Each machine has three food valves, so we need 60 bodies a year. The body guides a sliding plunger and brings food to it from the side.

Datum is its lower face. The top 10 mm, from 37 to 47, plug into a 24.3 mm pocket in the carriage above, where an M3 thumb screw from the side, at 42, must hold it; no tool. The plunger is 7.95 mm and slides 10 mm. Its three O-rings, 8.5 mm outside, sit at 23, 33 and 43 when up and 10 mm lower when down. A 10.5 mm nozzle lock on its lower end rises to 8.5. The food hose's nipple enters at 28: M8x1, 4.5 mm long, with a nose that seals on a drilled cone 6.5 mm from the shoulder, the shoulder staying 0.5 mm clear.

Food is at 4 bar, and the leak test at 6. A stuck plunger could pull down with 141 N. It gets washed daily.

I turn it from food-grade acetal, which slides well on steel and takes daily washing. The bore is reamed to 8 mm, and the entry is drilled and tapped in a jig. The outside is 24 mm, a slip fit in the pocket.

A ring groove, 3.2 mm wide with a 21 mm root, takes the thumb screw at any angle, so one body serves every hose direction. Less its chamfered tip, the round screw meets the groove's flat side along a line 1.2 mm long, so a stuck plunger's 141 N dents it. At the 65 MPa that acetal stands, the dent stops at about 1.8 mm wide and 0.3 mm deep. Over that width the 3.4 mm lip above the groove takes 23 MPa in shear, against some 37 that it stands, so the body is marked but stays in.

The bore opens to 9 mm at the top, so the rings enter without being cut. Round the entry it widens to 8.8 mm, which keeps passing rings off the hole's edge. An 11.5 x 10 mm recess below lets the nozzle lock rise inside.

The entry is drilled 7 mm wide and 6 mm deep. The nipple's nose seals on that cone, so food never reaches the thread.

The model, in CadQuery:

```python
"""Valve body."""

import cadquery as cq

LEAD_IN = 0.5
VALVE_D = 24
VALVE_L = 47
VALVE_BORE = 8
RING_LEAD = 1.4
RECESS_D, RECESS_L = 11.5, 10  # takes the Luer lock when the plunger is up
NECK_D, NECK_W, NECK_Z = 21, 3.2, 42  # the groove for the body's thumb screw
ENTRY_Z, ENTRY_THREAD, ENTRY_SEAT, PASSAGE = 28, 4.5, 6, 3.5
ENTRY_RELIEF = ((VALVE_BORE, 3.2), (VALVE_BORE + 0.8, 2), (VALVE_BORE + 0.8, -2), (VALVE_BORE, -3.2))  # diameter, height


def turned(points):
    """A solid turned about the valve's axis from (radius, height) points."""
    return cq.Workplane("XZ").polyline(points).close().revolve(360, (0, 0, 0), (0, 1, 0))


ENTRY_MOUTH = (VALVE_D / 2, 0, ENTRY_Z)

body = (
    cq.Workplane("XY")
    .circle(VALVE_D / 2)
    .extrude(VALVE_L)
    .faces("<Z or >Z")
    .edges()
    .chamfer(LEAD_IN)
    .cut(cq.Workplane("XY").circle(VALVE_BORE / 2).extrude(VALVE_L))
)

ring_lead = turned([
    (0, VALVE_L),
    (VALVE_BORE / 2 + LEAD_IN, VALVE_L),
    (VALVE_BORE / 2, VALVE_L - RING_LEAD),
    (0, VALVE_L - RING_LEAD),
])
body = body.cut(ring_lead)

# keeps the rings off the entry's edge
relief = turned(
    [(0, ENTRY_Z + ENTRY_RELIEF[0][1])]
    + [(d / 2, ENTRY_Z + z) for d, z in ENTRY_RELIEF]
    + [(0, ENTRY_Z + ENTRY_RELIEF[-1][1])]
)
body = body.cut(relief)

low, high = NECK_Z - NECK_W / 2, NECK_Z + NECK_W / 2
body = body.cut(turned([(NECK_D / 2, low), (VALVE_D, low), (VALVE_D, high), (NECK_D / 2, high)]))

# the recess ends in a 118 degree drill point
recess = turned([(0, 0), (RECESS_D / 2, 0), (RECESS_D / 2, RECESS_L), (0, RECESS_L + 0.3 * RECESS_D)])
body = body.cut(recess)

entry = (
    cq.Workplane("XZ", origin=ENTRY_MOUTH)
    .polyline([
        (0, 0),
        (0, 8 / 2),  # M8x1 for the hose barb
        (-ENTRY_THREAD, 8 / 2),
        (-ENTRY_THREAD, 7 / 2),
        (-ENTRY_SEAT, 7 / 2),  # the barb's nose seals on this cone, so the thread stays dry
        (-ENTRY_SEAT - 0.3 * (7 - PASSAGE), PASSAGE / 2),
        (-VALVE_D / 2, PASSAGE / 2),
        (-VALVE_D / 2, 0),
    ])
    .close()
    .revolve(360, (0, 0, 0), (1, 0, 0))
)
body = body.cut(entry)

result = body
```
